Front half of a camera's white ball head, radius 36.5 mm. Datum: ball centre, front -y, up z. 100,000 a year, indoors.

- Rear half at y 0: a lip 1.2 high, radius 35.4; four screw tubes with 4.5 mm seats, floors at y -5, x ±20, z ±23.
- Visor, inside radius 37, on pins along x: 5 mm journal from x 35, 3 mm stub with 1.5 O-ring in to 32.3, and a lug of radius 5.2 sweeping the front.
- Neck: 8 mm square, corners 1.5; the head tilts 22.5° each way.
- Face panel, from behind: ellipse 67 x 33; tabs at y -22.5, z ±21.
- Main board, front at y -12.2: holes at (x, z) (±13.5, 22.5), (±8.6, -22).
- MicroSD card, 11 x 1, at x -3.4, y -13, top z 33; reset button under x 9.1, y -13.
- Two 1.6 mm holes at x ±14.3, z -15, each half in the face panel's edge; the microphone is behind the one at x -14.3.

Load: 30 N backwards at z 26. Screws are 2 mm.

The ball parts at its widest circle, so the front draws straight off along y and every boss points that way. It is white ABS, injection moulded, 1.8 mm thick. The pads inside the visor's bores are shallow cones, from x 33.78 on the pins' axis to 33.62 at radius 10, so the room between them widens toward the seam. Sloped the other way, they would stand about 0.09 mm prouder near the seam than further forward, a back draft of 0.9° that holds the core. At y -7, where the face opening's core is widest at x 33.65, the pads stand at 33.67 and let it pass; 1.1 mm of wall remains between them and the lugs' bores.

All screws come from behind, so the face stays clean. Ten 4.3 mm bosses rise from the wall: four for the rear half, four for the main board and two for the panel. The opening widens toward the back because the panel enters from there.

The visor's pins lie in half bores at the seam. The front bores are wide enough for the lugs to turn, and the rear half's narrower ones act as stops. The seam's lip recess is interrupted there.

The neck slot is 9 mm wide. Its rounded end meets the stem when the head nods 22.5° down, so no stop has to be added for that way.

In the crown a slide forms a shallow panel, the card slot and the reset hole. Below them, guides narrow from 12.5 x 1.5 to about 11.5 x 1.4 mm for the card, and from 1.6 to 1.2 mm for the pin, so both find their parts unseen.

The model, in CadQuery:

```python
"""Head front."""

from math import cos, radians, sin, sqrt, tan
import cadquery as cq

WALL = 1.8
DRAFT = 1.5
BOSS_DRAFT = 0.7
PLAY = 0.1  # a side, where mouldings locate each other
RUN = 0.3  # on the diameter of a running fit
LEAD_IN = 0.3
PILOT_D, PILOT_DRAFT = 1.6, 0.6
BOSS_D = 4.3
TILT_HALF = 22.5
BALL_R = 36.5
ROOM_R = BALL_R - WALL
LIP_H, LIP_T = 1.2, 0.9
FACE_A, FACE_B = 33.5, 16.6
NOTCH_X, NOTCH_Z, NOTCH_D = 14.3, -15, 1.6
CROWN_W, CROWN_L, CROWN_Y, CROWN_DEPTH = 29, 9.5, -14.4, 0.35
CARD_X, CARD_Y, CARD_TOP = -3.4, -13, 33
CARD_SLOT = (12.5, 1.5)
RESET_X, RESET_D = 9.1, 1.6
GUIDE_WALL, CARD_THROAT, CARD_GUIDE_Z = 1.1, (11.5, 1.4), 30  # a chute leads the card down to its socket
RESET_THROAT, RESET_GUIDE_Z = 1.2, 29  # and another a pin to the button
HEAD_SCREWS = [(x, z) for x in (-20, 20) for z in (-23, 23)]
HEAD_JOINT_Y = -5  # where wells and bosses meet
VISOR_R = 38.4
PAD_X = 33.7  # the pad inside each ear
PIVOT_X, PIVOT_LUG_R, PIVOT_END_X = 35, 5.2, 32.3
PIVOT_STUB_D = 3
PIVOT_GLAND_D = 5.4
TAB_Z = 21
TAB_Y = -22.5
MIC_SEAT_Y = -24
MAIN_Y, MAIN_T = -11, 1.2
MAIN_HOLES = [(-13.5, 22.5), (13.5, 22.5), (-8.6, -22), (8.6, -22)]
STEM, STEM_R, SLOT_PLAY = 8, 1.5, 0.5
X, Y, Z = cq.Vector(1, 0, 0), cq.Vector(0, 1, 0), cq.Vector(0, 0, 1)
FAR = 60


def wall_along_y(x, z, start, end, draft):
    """A rectangle in x and z, drawn forward from one y to another; it widens by the draft."""
    width, height, length = x[1] - x[0], z[1] - z[0], start - end
    grow = 2 * length * tan(radians(draft))
    return (
        cq.Workplane("XZ", origin=((x[0] + x[1]) / 2, start, (z[0] + z[1]) / 2))
        .rect(width, height)
        .workplane(offset=length)
        .rect(width + grow, height + grow)
        .loft(ruled=True)
    )


def turned(profile, axis, through=(0, 0, 0)):
    """A profile of (distance along the axis, radius), revolved about that axis."""
    across = Z if abs(axis.z) < 0.5 else Y
    plane = cq.Plane(origin=through, xDir=axis, normal=axis.cross(across))
    return cq.Workplane(plane).polyline(profile).close().revolve(360, (0, 0, 0), (1, 0, 0))


def ball(radius):
    """A sphere with its poles on the y axis, which is the pull of all round shells."""
    return cq.Workplane(cq.Plane(origin=(0, 0, 0), xDir=(0, 0, -1), normal=(0, 1, 0))).sphere(radius)


def pilot(mouth, depth):
    """The cored hole of a thread-forming screw, with its lead-in; it has its size 2.5 in."""
    top, foot = (PILOT_D / 2 + (2.5 - along) * tan(radians(PILOT_DRAFT)) for along in (LEAD_IN, depth))
    return turned([(-0.1, 0), (-0.1, top + LEAD_IN + 0.1), (LEAD_IN, top), (depth, foot), (depth, 0)], Y * -1, mouth)


def gland(start, end, d):
    """A split O-ring gland along x; its edges at the parting are eased, so that closing does not nip the ring."""
    r, ease = d / 2, 0.35 * d / 2
    return (
        cq.Workplane("YZ", origin=(start, 0, 0))
        .circle(r)
        .extrude(end - start)
        .polyline([(0, -1.15 * r), (ease, -0.9 * r), (ease, 0.9 * r), (0, 1.15 * r), (-ease, 0.9 * r), (-ease, -0.9 * r)])
        .close()
        .extrude(end - start)
    )


def face_opening():
    """The elliptic opening, which widens toward the back."""
    return (
        cq.Workplane("XZ", origin=(0, -40, 0))
        .ellipse(FACE_A - 0.45, FACE_B - 0.45 + 0.3)
        .workplane(offset=-33)
        .ellipse(FACE_A + 0.15, FACE_B + 0.15 + 0.3)
        .loft(ruled=True)
    )


def neck_slot():
    """The slot that the neck swings in; its rounded ends are the tilt stops."""
    down = cq.Vector(0, -sin(radians(TILT_HALF)), -cos(radians(TILT_HALF)))
    half, end, length = STEM / 2 + SLOT_PLAY, STEM / 2 + 0.02, 24
    wide = half + length * tan(radians(1))
    outline = (
        cq.Sketch()
        .polygon([(-half, end), (-wide, end - length), (wide, end - length), (half, end), (-half, end)])
        .vertices(">Y")
        .fillet(STEM_R + SLOT_PLAY)
    )
    return cq.Workplane(cq.Plane(origin=down * 24, xDir=X, normal=down)).placeSketch(outline).extrude(16)


def crown_outline():
    return (
        cq.Workplane("XY", origin=(0, CROWN_Y, 20))
        .rect(CROWN_W, CROWN_L)
        .extrude(40)
        .edges("|Z")
        .fillet(2)
    )


def crown_holes():
    """Card slot and reset pinhole; both narrow down their guides."""
    sections = [
        cq.Sketch().rect(*size).vertices().fillet(0.3).moved(cq.Location(cq.Vector(CARD_X, CARD_Y, z)))
        for z, size in (
            (CARD_GUIDE_Z - 0.5, CARD_THROAT),
            (CARD_TOP, CARD_SLOT),
            (CARD_TOP + 6, (CARD_SLOT[0] + 0.2, CARD_SLOT[1] + 0.2)),
        )
    ]
    card = cq.Workplane("XY").placeSketch(*sections).loft(ruled=True)
    low, top = RESET_GUIDE_Z - 0.5, CARD_TOP + 6
    reset = turned(
        [(low, 0), (low, RESET_THROAT / 2), (CARD_TOP - 1, RESET_D / 2), (top, RESET_D / 2 + 0.1), (top, 0)],
        Z,
        (RESET_X, CARD_Y, 0),
    )
    return [card, reset]


def crown_guides():
    """The blocks under the crown that those two holes run through."""
    back = CARD_Y + CARD_SLOT[1] / 2 + GUIDE_WALL
    return [
        wall_along_y((x - width / 2 - GUIDE_WALL, x + width / 2 + GUIDE_WALL), (z, BALL_R), back, back - 10, BOSS_DRAFT)
        for x, width, z in ((CARD_X, CARD_SLOT[0], CARD_GUIDE_Z), (RESET_X, RESET_D, RESET_GUIDE_Z))
    ]


def head_shell():
    """Half the ball, with the seats of the visor's pins."""
    room = ball(ROOM_R)
    for hand in (-1, 1):
        room = room.cut(turned([(PAD_X + 0.08, 0), (PAD_X - 0.08, 10), (FAR, 10), (FAR, 0)], X * hand))  # lowest at the seam, so the core draws
    half_space = cq.Workplane("XZ").rect(2 * FAR, 2 * FAR).extrude(FAR)
    return ball(BALL_R).intersect(half_space).cut(room)


def head_bores():
    """The half bores of the visor's pins: gland, and journal, which is wide enough for the lug."""
    r, stub, step = (2 * PIVOT_LUG_R + RUN) / 2, (PIVOT_STUB_D + RUN) / 2, PIVOT_X - PLAY
    profile = [(PIVOT_END_X - 1, 0), (PIVOT_END_X - 1, stub), (step - 0.05, stub), (step, r), (VISOR_R, r), (VISOR_R, 0)]
    return [
        turned(profile, X * hand).union(gland(hand * PIVOT_END_X, hand * PIVOT_X, PIVOT_GLAND_D))
        for hand in (-1, 1)
    ]


def seam_lip(outer, height):
    """The lip round the seam, which stops short of the visor's pins."""
    lip = turned([(8, ROOM_R - 0.65), (8, ROOM_R), (0.3, outer), (-height, outer - 0.05), (-height, ROOM_R - 0.5)], Y)
    return lip.cut(wall_along_y((-FAR, FAR), (-10, 10), 9, -5, DRAFT))


def notch_holes():
    """The two holes at the lower edge of the face, half in the shell and half in the panel."""
    return (
        cq.Workplane("XZ", origin=(0, MIC_SEAT_Y, 0))
        .pushPoints([(-NOTCH_X, NOTCH_Z), (NOTCH_X, NOTCH_Z)])
        .circle(NOTCH_D / 2)
        .extrude(FAR + MIC_SEAT_Y)
    )


def to_the_wall(seat):
    """How far it is along y from a boss's end to the inside of the ball."""
    x, y, z = seat
    return sqrt(ROOM_R ** 2 - x ** 2 - z ** 2) - abs(y)


head_joints = [(x, HEAD_JOINT_Y, z) for x, z in HEAD_SCREWS]
panel_seats = [(0, TAB_Y, z) for z in (-TAB_Z, TAB_Z)]
main_board_seats = [(x, MAIN_Y - MAIN_T, z) for x, z in MAIN_HOLES]

bosses = cq.Workplane("XY")
for seat in head_joints + main_board_seats + panel_seats:
    bosses = bosses.add(
        cq.Solid.makeCone(BOSS_D / 2, BOSS_D / 2 + 20 * tan(radians(BOSS_DRAFT)), 20, cq.Vector(*seat), Y * -1)
    )
for guide in crown_guides():
    bosses = bosses.add(guide)
bosses = bosses.combine().intersect(ball(BALL_R - WALL / 2))

front = head_shell().cut(seam_lip(ROOM_R + LIP_T - PLAY, LIP_H + PLAY)).union(bosses)
for opening in [face_opening(), neck_slot(), *head_bores()]:
    front = front.cut(opening)
front = front.cut(notch_holes())
front = front.cut(crown_outline().cut(ball(BALL_R - CROWN_DEPTH)))
for hole in crown_holes():
    front = front.cut(hole)
for seat in head_joints + main_board_seats:
    front = front.cut(pilot(seat, to_the_wall(seat)))
for seat in panel_seats:
    front = front.cut(pilot(seat, 5.4))

result = front
```
